Close the battery case of a toy quadcopter for good: a child must not get at the lithium cell.

Datum: the tray's rim, z = 0; craft centre, rear +y; mm.
- Tray, moulded in PP: outside 15.65 wide, from y -19.4 to a round tail of radius 9.9 about (0, 17). Inner side faces 14.1 apart; inner tail radius 8.95. Cross ribs inside stop at z -1.1.
- Cell: 13 wide, its long edges rounded 1.2, with 0.5 of play to each side in the tray; top at z -0.6; that space is for swelling and must stay free over its middle.
- Socket: 5.6 wide, 4.2 long, at the front edge on the centre line. It rises to z 0.75 and must stay open forward and upward.
- Bay roof: z 0.9. The pack slides in under it, front edge first.
- Crash: the pack weighs 7.5 g and is knocked with 100 times that.

One per craft, 200,000 a year.

A permanent closure without screws means a weld, and PP welds to PP, so the lid is moulded in the tray's material. PP is partly crystalline and seals poorly on a simple melted ridge; I use an ultrasonic shear joint instead.

Lips 0.9 mm deep run along both sides and round the tail. Their tips are 0.2 mm inside the tray's wall and find it by themselves. Above the tips a shoulder is 0.2 mm too wide on each side and melts down into the wall. The lips end 0.2 mm above the tray's ribs, so nothing stops the weld early, and they stay at the edges, clear of the swelling space over the cell's middle.

A 0.4 mm chamfer along the lower inner edge of the lips keeps them off the cell. The tips of the side lips reach 0.3 mm below its top. With square edges they would clear its rounded edges by 0.2 mm while it lies in the middle, but if it lay against one side of the tray, the lip there would be pressed over 0.1 mm into the pouch during welding. A 0.3 mm chamfer would clear it there by only about 0.05 mm, which the moulding tolerances can use up; 0.4 mm clears it by 0.1 mm and leaves the tips 0.1 mm wide. The tail's lip has the same section.

The plate is 0.75 mm thick, which leaves 0.15 mm under the bay's roof. Its outline follows the tray, and a notch at the front lets the socket through. A 0.5 mm chamfer on the front edge leads the pack in under the roof.

CAD program (FreeCAD, mm):

```python
"""Battery lid, drawn in its place in the craft: the tray's rim, z = 0 in the brief, is at z = 15.4 here."""

import FreeCAD as App
import Part
from FreeCAD import Vector
from math import cos, radians, sin, tan

BODY_Y = 17
SKIRT_Z = 16.3
SKIN = 0.9
DRAFT = 0.6
BELLY_Z = 7.2
BELLY_R = 10
KEEL_R = 8.9
FLANGE_Z = SKIRT_Z
FLOOR_T = 0.8
LEAD_IN = 0.5
FLOOR_Z = BELLY_Z + FLOOR_T
SOCKET_W = 5.6
SOCKET_L = 4.2
SOCKET_Z = 12.1
PACK_X, PACK_FRONT, PACK_R, PACK_WALL, PACK_Z, PACK_TOP = 7.75, -19.4, 1.5, 0.75, FLOOR_Z + 0.05, SKIRT_Z - 0.15
TAIL_Y, CELL_Z, LID_Z = BODY_Y + 0.1, PACK_Z + PACK_WALL, PACK_TOP - PACK_WALL  # 0.6 over the cell, a tenth of it, is left for swelling
WELD_H, WELD_MELT = 0.9, 0.2  # shear joint: the lid's lips are moulded so much wider than the tray

ORIGIN = Vector(0, 0, 0)
AXIS_X = Vector(1, 0, 0)
AXIS_Z = Vector(0, 0, 1)


def profile(points):
    """A polygon."""
    return Part.Face(Part.makePolygon(points + [points[0]]))


def belly_r(z):
    return KEEL_R + (BELLY_R - KEEL_R) * (z - BELLY_Z) / (FLANGE_Z - BELLY_Z)


def across_bar(section):
    """A section (y, z) carried across the whole width of the craft."""
    half = BELLY_R + 1
    return profile([Vector(-half, y, z) for y, z in section]).extrude(Vector(2 * half, 0, 0))


def bay_outline(z):
    """The bay's outline at height z, grown by the draft; its square rear end lies within the tail."""
    grow = (z - PACK_Z) * tan(radians(DRAFT))
    x, front, rear, r = PACK_X + grow, PACK_FRONT - grow, TAIL_Y + 2, PACK_R + grow
    cx, cy = x - r, front + r
    d = r * sin(radians(45))
    return Part.Wire([
        Part.LineSegment(Vector(-cx, front, z), Vector(cx, front, z)).toShape(),
        Part.Arc(Vector(cx, front, z), Vector(cx + d, cy - d, z), Vector(x, cy, z)).toShape(),
        Part.LineSegment(Vector(x, cy, z), Vector(x, rear, z)).toShape(),
        Part.LineSegment(Vector(x, rear, z), Vector(-x, rear, z)).toShape(),
        Part.LineSegment(Vector(-x, rear, z), Vector(-x, cy, z)).toShape(),
        Part.Arc(Vector(-x, cy, z), Vector(-cx - d, cy - d, z), Vector(-cx, front, z)).toShape(),
    ])


def nose_chamfer():
    """The lead-in along the pack's top front edge."""
    return across_bar([
        (PACK_FRONT - 0.2, PACK_TOP + 0.2),
        (PACK_FRONT + LEAD_IN + 0.2, PACK_TOP + 0.2),
        (PACK_FRONT - 0.2, PACK_TOP - LEAD_IN - 0.2),
    ])


def pack_outside():
    """The case's outer form above the rim: a box for the bay, and a tail that closes the belly."""
    tail = Part.makeCone(belly_r(LID_Z), belly_r(PACK_TOP), PACK_TOP - LID_Z, Vector(0, BODY_Y, LID_Z), AXIS_Z, 180)
    # The tail's front face leans by the draft
    lean = tan(radians(DRAFT))
    tail = tail.cut(across_bar([
        (BODY_Y - 1, LID_Z - 1),
        (TAIL_Y + (PACK_TOP - LID_Z + 1) * lean, LID_Z - 1),
        (TAIL_Y - lean, PACK_TOP + 1),
        (BODY_Y - 1, PACK_TOP + 1),
    ]))
    bay = Part.makeLoft([bay_outline(LID_Z), bay_outline(PACK_TOP)], True, True)
    return bay.fuse(tail).removeSplitter().cut(nose_chamfer())


def socket_notch():
    half = [(SOCKET_W / 2 + 0.03, SOCKET_Z), (SOCKET_W / 2 + 0.08, PACK_TOP)]
    corners = half + [(-x, z) for x, z in half[::-1]]
    y = PACK_FRONT + SOCKET_L + 0.1
    return profile([Vector(x, y, z) for x, z in corners]).extrude(Vector(0, -(SOCKET_L + 0.5), 0))


def weld_lip(wall, melt):
    """Section of a lip inside the tray's wall: its tip finds the wall, its shoulder melts into it, and its inner chamfer clears the cell."""
    return profile([
        Vector(wall - 0.75, 0, LID_Z),
        Vector(wall - 0.7, 0, LID_Z - WELD_H + 0.4),
        Vector(wall - 0.3, 0, LID_Z - WELD_H),
        Vector(wall - 0.2, 0, LID_Z - WELD_H),
        Vector(wall + melt, 0, LID_Z - WELD_H + 0.4),
        Vector(wall + melt, 0, LID_Z),
    ])


def make_battery_lid(melt=WELD_MELT):
    lid = pack_outside().cut(socket_notch())
    # Lips of the shear joint, along both sides and round the tail
    wall = PACK_X - PACK_WALL + (LID_Z - CELL_Z) * tan(radians(DRAFT))
    side = weld_lip(wall, melt).translated(Vector(0, TAIL_Y, 0)).extrude(Vector(0, -(TAIL_Y - PACK_FRONT - PACK_R), 0))
    tail = weld_lip(belly_r(LID_Z - WELD_H / 2) - SKIN, melt).rotated(ORIGIN, AXIS_Z, 15)
    tail = tail.revolve(ORIGIN, AXIS_Z, 150).translated(Vector(0, BODY_Y, 0))
    return lid.multiFuse([side, side.mirror(ORIGIN, AXIS_X), tail]).removeSplitter()


result = make_battery_lid()
Part.show(result)
```
